- Half of a toy robot's closed right hand, on the side toward its back. The hand is for looks and never grips.
- It meets the front half at y = 0. z = 0 is the hand's top, and x runs outward from the shoulder.
- The forearm ends at z = 0.1 with a floor 2 mm thick. In it is an opening 9.2 mm in x by 12.2 mm in y, centred on x = 20, y = 0. The forearm itself closes round the hand in two halves, and must then hold it.
- The hand must not turn in the forearm.
- It should read as a fist, with fingers and thumb, from a metre away.
- Environment: indoor play, drops to the floor.
- 100,000 pieces a year.

A solid fist would sink and cool slowly, so this half is a hollow ABS shell, cored from the seam. It is 14 mm deep, with a 2.6 mm wall at its back.

I build the fist from three rounded slabs. The middle finger reaches 7 mm from the seam. The hand with its outer finger is slightly smaller in outline and goes on to 14 mm, so a step marks the gap between the fingers. The thumb stands apart, 6 mm deep. Large edge radii make them read as fingers, and everything narrows away from the seam, so the mould opens straight.

The wrist is rectangular, 9 mm by 6 mm in this half, and so can't turn in the forearm's opening. Above the floor it widens into a flange, 1.2 mm more in x on each side and 1.6 mm more in y. The forearm's halves close under it and hold the hand without a screw. The two fist halves are cemented.

CAD program (FreeCAD, mm):

```python
"""Fist back. The last line mirrors it into a right hand: outward from the shoulder is -x here, so the wrist stands at x = -20. The robot's back is toward +y."""

import math
import FreeCAD as App
import Part
from FreeCAD import Vector

ARM_X = 20  # middle of the arm, along the shoulder axis


def rect(u0, u1, v0, v1):
    return [(u0, v0), (u1, v0), (u1, v1), (u0, v1)]


def point(u, v, depth):
    return Vector(u, depth, v)


def wire(outline, depth, grow):
    p = [Vector(q[0], q[1], 0) for q in outline]
    hand = math.copysign(1, sum(a.cross(b).z for a, b in zip(p, p[1:] + p[:1])))
    corners = []
    for k, corner in enumerate(p):
        a = (corner - p[k - 1]).normalize()
        b = (p[(k + 1) % len(p)] - corner).normalize()
        bend = math.atan2(a.cross(b).z, a.dot(b))
        here = corner + Vector(a.y + b.y, -a.x - b.x, 0) * (hand * grow / (1 + a.dot(b)))
        if len(outline[k]) > 2 and outline[k][2]:
            r = max(outline[k][2] + grow * math.copysign(1, bend * hand), 0.1)
            leg = r * math.tan(abs(bend) / 2)
            middle = here + (b - a).normalize() * (r / math.cos(bend / 2) - r)
            places = [here - a * leg, middle, here + b * leg]
        else:
            places = [here]
        corners.append([point(q.x, q.y, depth) for q in places])
    edges = []
    for c, following in zip(corners, corners[1:] + corners[:1]):
        if len(c) > 1:
            edges.append(Part.Arc(*c).toShape())
        edges.append(Part.LineSegment(c[-1], following[0]).toShape())
    return Part.Wire(edges)


def prism(outline, start, end, draft=-1.0, grow=0.0):
    """An outline of (u, v) or (u, v, corner radius), true to size at start; it narrows toward end by draft, or widens if that is negative."""
    lean = abs(end - start) * math.tan(math.radians(draft))
    return Part.makeLoft([wire(outline, start, grow), wire(outline, end, grow - lean)], True, True)


def pillow(outline, start, end, radius, draft=1.5):
    """A prism whose far edge is rounded."""
    body = prism(outline, start, end, draft)
    far = max(body.Faces, key=lambda f: f.CenterOfMass.y)
    return body.makeFillet(radius, far.Edges)


WRIST = (4.5, 6)
PALM = [(2, 0, 3), (26.5, 0, 3), (28.5, -11, 12), (26, -23, 12), (20, -34.5, 6), (5.5, -36, 12), (-6.3, -32.7, 2.6), (-5.6, -26.3, 2.6), (5.5, -28, 6), (11.5, -25, 4), (12.5, -16, 4), (8.5, -10.5, 3), (1, -9.5, 3)]
HAND = [(2.7, -0.7, 3.5), (25.9, -0.7, 3.5), (27.8, -11, 12), (25.3, -22.8, 12), (19.5, -33.8, 6), (5.6, -35.3, 12), (-5.6, -32.2, 2.3), (-5, -27, 2.3), (5.6, -28.7, 6), (12.2, -25.4, 4.5), (13.2, -15.8, 4.5), (8.9, -9.8, 3.5), (1.8, -8.9, 3.5)]
THUMB = [(7, -1.5, 3), (-3, -3.4, 5), (-9, -13, 5), (-4.4, -24, 3), (2.6, -21.6, 3), (-1, -13.5, 2), (2, -10, 2), (7.5, -9, 3)]
FIST_D, THUMB_D = 14, 6


def fist_rooms():
    core = [(4.2, -2.6, 1), (24.4, -2.6, 1), (25.8, -11.2), (23.4, -21.5), (18.4, -31.6, 3), (5.7, -33.2), (-2.6, -31), (-2.6, -29.3), (5.7, -30.8), (14.2, -26.8), (15.2, -15), (9.8, -7.9), (3.9, -7, 1)]
    thumb = [(1, -4.8), (-2, -5.8), (-6.4, -13), (-3, -20.3), (-0.8, -19.8), (-3.6, -13.3), (0.4, -8.6)]
    return [
        prism(core, FIST_D - 2.6, -3, -0.7, -0.3),
        prism(rect(ARM_X - WRIST[0] + 1.8, ARM_X + WRIST[0] - 1.8, -4, 7), WRIST[1] - 1.7, -3),
        prism(thumb, THUMB_D - 2.4, -1, -0.7, -0.1),
    ]


def fist_half():
    """z = 0 meets the forearm."""
    # middle finger, hand with the outer finger, thumb
    fist = pillow(PALM, 0, FIST_D / 2, 1.6, 1).fuse([pillow(HAND, 1, FIST_D, 2, 0.6), pillow(THUMB, 0, THUMB_D, 2.5)]).removeSplitter()
    fist = fist.fuse([
        prism(rect(ARM_X - WRIST[0], ARM_X + WRIST[0], -1, 4), 0, WRIST[1], 0.7),
        prism(rect(ARM_X - WRIST[0] - 1.2, ARM_X + WRIST[0] + 1.2, 2.6, 4.4), 0, WRIST[1] + 1.6, 0.7),
    ]).removeSplitter()
    return fist.cut(fist_rooms()).removeSplitter()


piece = fist_half()

result = piece.mirror(Vector(0, 0, 0), Vector(1, 0, 0))
Part.show(result)
```
